Our flying toy rolls on four free wheels; this is the wheel's body. Distances run outward from the end face of the arm's axle boss, which is 4.8 mm across.

The axle is a fixed steel pin, 2 mm across. Its head, 3.4 mm across and 0.7 mm thick, starts at 4.1. Allow about 0.3 mm of end play. The arm's tip, up to 6 mm from the axis, comes to −1.1. A foam tyre is glued on: bore 24 mm, outside 32 mm, from −1.0 to 5.6, with its bore opened to 26.6 mm beyond 4.8.

The wheel runs dry on the pin, as oil attacks the arm's plastic. It carries a quarter of 93 g, and at worst lands first in a 1 m fall. It should look like a car's wheel from outside and weigh little. We need 400,000 a year.

A light wheel with a car-like face suits an ABS moulding, pulled along the axle.

The tyre's seat is 24 mm across with a wall of 0.93 to 0.99 mm beyond its bevelled inner edge. A 26.4 mm flange on the outside fits the tyre's step and gives it a stop for gluing. The hub is 3.8 mm long in the 4.1 mm between boss and pin head, which leaves the 0.3 mm of play. Its bore is 2.15 mm, loose enough to turn dry. The pin's head sits in a recess, about 1 mm inside the flange's face, so a wall meets the rim first.

Three spokes stand on a closed web 0.95 mm thick, which ties hub and rim together all round when one side lands. The web lies about halfway across the rim, so the axle boss can reach 1 mm into the hollow behind it. The spokes are fluted in front and cored from behind, which leaves 0.92 mm between the two and avoids thick, slow-cooling lumps.

The model, in build123d:

```python
"""Rim. Z runs outward along the axle from the rim's inner edge, which lies at -1.0 from the boss's end face."""

import math
from build123d import *

WALL = 0.92
DRAFT = 1.0
RIM_R, RIM_W, RIM_WALL, FLANGE_R, FLANGE_T = 12, 6.9, 1.05, 13.2, 1.1
SPOKES, SPOKE_ROOT, SPOKE_TIP, SPOKE_FROM, SPOKE_TO, WEB_T = 3, 4.4, 2.4, 3.7, 5.4, 0.95
FLUTE, FLUTE_AT, FLUTE_DEPTH, SPOKE_CORE = (6.4, 1), 7.2, 0.5, (7.6, 1.2)
WHEEL_HUB_R, WHEEL_HUB_FROM, WHEEL_HUB_TO, WHEEL_RING_R, WHEEL_RING_TO = 2.1, 1.15, 4.95, 3, 5.9
PIN_D = 2
PIN_HEAD_D = 3.4
WHEEL_PLAY = 0.15
CUT = Mode.SUBTRACT


def taper(length, draft=DRAFT):
    return abs(length) * math.tan(math.radians(draft))


def post(r, z0, z1, draft=DRAFT, at=(0, 0)):
    """A round post or core pin of radius r at z0 that narrows toward z1, or widens if the draft is negative."""
    plane = Plane((*at, z0), x_dir=(1, 0, 0), z_dir=(0, 0, z1 - z0))
    return Solid.make_cone(r, r - taper(z1 - z0, draft), abs(z1 - z0), plane) if draft else Solid.make_cylinder(r, abs(z1 - z0), plane)


bore, inner, under = (PIN_D + WHEEL_PLAY) / 2, RIM_R - RIM_WALL, RIM_W - FLANGE_T
with BuildPart() as rim:
    with BuildSketch(Plane.XZ) as profile:
        Polygon((inner + 0.07, 0), (RIM_R - 0.2, 0), (RIM_R - 0.06, 0.4), (RIM_R, under), (FLANGE_R, under), (FLANGE_R, RIM_W - 0.25), (FLANGE_R - 0.25, RIM_W), (inner + 0.45, RIM_W), (inner + 0.1, RIM_W - 0.5), (inner + 0.05, SPOKE_FROM),
                (WHEEL_RING_R, SPOKE_FROM), (WHEEL_RING_R - 0.1, WHEEL_RING_TO), (PIN_HEAD_D / 2 + 0.35, WHEEL_RING_TO), (PIN_HEAD_D / 2 + 0.25, WHEEL_HUB_TO), (bore, WHEEL_HUB_TO), (bore, WHEEL_HUB_FROM + 0.3),
                (bore + 0.15, WHEEL_HUB_FROM), (WHEEL_HUB_R, WHEEL_HUB_FROM), (WHEEL_HUB_R + 0.05, SPOKE_FROM - WEB_T), (inner + 0.03, SPOKE_FROM - WEB_T), align=None)
    revolve(profile.sketch, Axis.Z)
    with BuildSketch(Plane.XY.offset(SPOKE_FROM)) as spokes:
        with PolarLocations(0, SPOKES):
            Polygon((1.9, -SPOKE_ROOT / 2), (6, -SPOKE_TIP * 0.65), (inner + 0.6, -SPOKE_TIP / 2), (inner + 0.6, SPOKE_TIP / 2), (6, SPOKE_TIP * 0.65), (1.9, SPOKE_ROOT / 2), align=None)
    extrude(spokes.sketch, SPOKE_TO - SPOKE_FROM, taper=4)
    add(post(PIN_HEAD_D / 2 + 0.27, WHEEL_HUB_TO, RIM_W, -7), mode=CUT)
    with BuildSketch(Plane.XY.offset(SPOKE_TO)) as flutes:
        with PolarLocations(FLUTE_AT, SPOKES):
            SlotOverall(*FLUTE)
    extrude(flutes.sketch, -FLUTE_DEPTH, mode=CUT)
    with BuildSketch(Plane.XY.offset(SPOKE_FROM - WEB_T)) as backs:  # the spokes are cored from behind
        with PolarLocations(FLUTE_AT - 0.5, SPOKES):
            SlotOverall(*SPOKE_CORE)
    extrude(backs.sketch, SPOKE_TO - FLUTE_DEPTH - WALL - SPOKE_FROM + WEB_T, taper=3, mode=CUT)

result = rim.part
```
